Inside a robot's hollow forearm, a cable bundle is held by an open saddle that presses it down in a sponge liner 12 mm wide. The saddle has no floor of its own, and the casting offers only two slim posts, each about 8.5 mm across at its top with an M4 thread, 50 mm apart. Something must span them and give the liner a surface to press on. The bundle's axis runs 21.5 mm above the posts' tops, and the saddle's feet, 60 mm from end to end, have to stand 17.5 mm below that axis. The space between the posts must stay open underneath, because a long key passes there to the screws at the forearm's root. Squeeze and cable pull together stay under about 50 N. It is dry inside; 800 a year are needed.

The heights leave 21.5 − 17.5 = 4 mm, so a flat strip of that thickness does the job and needs no bends or spacers.

It is 60 mm long, as long as the saddle's feet, and 14 mm wide, which supports the 12 mm liner with 1 mm to spare on each side. Two 4.5 mm holes, 50 mm apart, let the saddle's own screws pass through into the posts, so the plate needs no fastening of its own.

With 50 N in the middle the bending stress is (50 × 50/4)/(14 × 4²/6) = 17 MPa, so plain S235 is ample. The plate can also be taken out with the saddle, which clears the whole way for the key.

It is laser-cut in one pass, holes included, and then tumbled: the 3 mm corners round only its outline, and the sharp edges of its faces would still cut a lead drawn past them. Zinc plating keeps rust off the liner.

The part in FreeCAD (millimetres):

```python
"""Saddle plate. It bridges the two posts under the forearm's saddle, between which a key reaches the screws at the forearm's root.
The x axis is the bundle's axis, and up is +Y: the plate lies from y = -21.5, on the posts' tops, to y = -17.5, with its middle at x = 366."""

import FreeCAD as App
import Part
from FreeCAD import Vector

CABLE_PLATE = 4
FOREARM_CLAMP_X = 366
CLEAR = {3: 3.4, 4: 4.5, 5: 5.5, 6: 6.6, 8: 9, 10: 11, 16: 18}
Y = Vector(0, 1, 0)

CLAMP_R, CLAMP_FOOT = 17.5, 25  # harness saddle: inside radius, and its screws from the middle
CLAMP_HIGH = CLAMP_R
CLAMP_HALF = 6

level = -CLAMP_HIGH - CABLE_PLATE
half_x, half_z = CLAMP_HALF + 1, CLAMP_FOOT + 5
thick = CABLE_PLATE

sheet = Part.makeBox(2 * half_x, thick, 2 * half_z, Vector(FOREARM_CLAMP_X - half_x, level, -half_z))
sheet = sheet.makeFillet(3, [e for e in sheet.Edges if e.BoundBox.YLength > thick / 2])

bores = [
    Part.makeCylinder(CLEAR[4] / 2, thick + 2, Vector(FOREARM_CLAMP_X, level - 1, z), Y)
    for z in (-CLAMP_FOOT, CLAMP_FOOT)
]

result = sheet.cut(bores)
Part.show(result)
```
